- Carries a self-sealing hose coupling on a refrigerator's head. Each head has one for helium supply and one for return, so 600 are needed a year.
- Head side, at 0: a flat face with an opening up to 12 mm across and three M4 threads evenly spaced on 26 mm.
- Coupling side: a plated steel tail with a 7/8-20 thread, 9 mm long, and a flat end with a 10 mm bore. The coupling's shoulder must sit 39 mm from the head, as a bracket just beyond it ties both couplings together.
- Room: at the return, a neighbouring cover is cut back on one side to a 36.6 mm circle for the first 10.5 mm.
- Pressure: 25 bar, with no yield at 1.5 times that. Both joints must hold helium.
- Flow: peaks of 12 g/s, at a density down to 1.15 kg/m³.
- Hose nuts are tightened against a second spanner on the coupling.
- Indoors, 5 to 40 °C.

I turn it in one piece from 304L bar, so the only joints that can leak are the two O-ring faces. Stainless also stands the steel coupling's fine thread better than aluminium would.

Each end has a recess 17 mm across and 1.5 mm deep for a 13 × 2 mm O-ring. That squeezes it 25%, and metal meets metal around it.

The 10 mm bore keeps the return at 0.012 / (1.15 × 78.5 × 10⁻⁶) = 133 m/s, a velocity head of 0.1 bar. The wall there is 2 mm, and at proof pressure it bears only 3.75 × 5 / 2 = 9 MPa.

The screws sit under the 27 mm cup that takes the coupling. The neck between is therefore only 14 mm thick and 20 mm long: an M4 × 12 screw can be lifted clear of its hole and taken out sideways.

The flange is 36 mm across, 0.3 mm clear of the cover, and 5 mm thick. At proof pressure each screw holds 3.75 × 227 / 3 = 284 N.

The model, in build123d:

```python
"""Gas stub."""

from math import cos, radians, sin
from build123d import *

CLEAR = {3: 3.4, 4: 4.5, 5: 5.5, 6: 6.6, 10: 11}
GLAND_FACE = 1.5
STUB_D = 36
STUB_T = 5
STUB_PCD = 26
STUB_ANGLE = 30
NECK_D, NECK_L, CUP_D, CUP_Z, STUB_L = 14, 25, 27, 30, 39
STUB_BORE, STUB_GLAND_D = 10, 17
TAIL_D = 22.23
STUB = [(STUB_GLAND_D, 0), (STUB_D, 0, 0.3), (STUB_D, STUB_T), (NECK_D, STUB_T), (NECK_D, NECK_L), (CUP_D, CUP_Z), (CUP_D, STUB_L, 0.3),
        (TAIL_D, STUB_L), (TAIL_D, CUP_Z), (STUB_GLAND_D, CUP_Z), (STUB_GLAND_D, CUP_Z - GLAND_FACE), (STUB_BORE, CUP_Z - GLAND_FACE),
        (STUB_BORE, GLAND_FACE), (STUB_GLAND_D, GLAND_FACE)]
STUB_RELIEF = (TAIL_D + 0.4, CUP_Z, CUP_Z + 2)


def polar(r, angle, centre=(0, 0)):
    return centre[0] + r * cos(radians(angle)), centre[1] + r * sin(radians(angle))


def circle_of(count, pcd, start=0, centre=(0, 0)):
    return [polar(pcd / 2, start + 360 * k / count, centre) for k in range(count)]


STUB_SCREWS = circle_of(3, STUB_PCD, STUB_ANGLE)


def chamfered(outline):
    """The corners of a half section as (radius, z), with its chamfers cut."""
    points, corners = [Vector(p[0] / 2, p[1]) for p in outline], []
    for k, p in enumerate(points):
        sides = (points[k - 1], points[(k + 1) % len(points)])
        corners += [p + (q - p).normalized() * outline[k][2] for q in sides] if len(outline[k]) > 2 else [p]
    return [(p.X, p.Y) for p in corners]


def turned(outline, mode=Mode.ADD):
    revolve(Face(Wire.make_polygon([(r, 0, z) for r, z in chamfered(outline)])), Axis.Z, mode=mode)


def grooved(*grooves, open_to=200):
    for d, low, high in grooves:
        turned([(d, low), (open_to, low), (open_to, high), (d, high)], Mode.SUBTRACT)


with BuildPart() as stub:
    turned(STUB)
    grooved(STUB_RELIEF, open_to=0)
    with Locations(STUB_SCREWS):
        Hole(CLEAR[4] / 2, STUB_T + 1)

result = stub.part
```
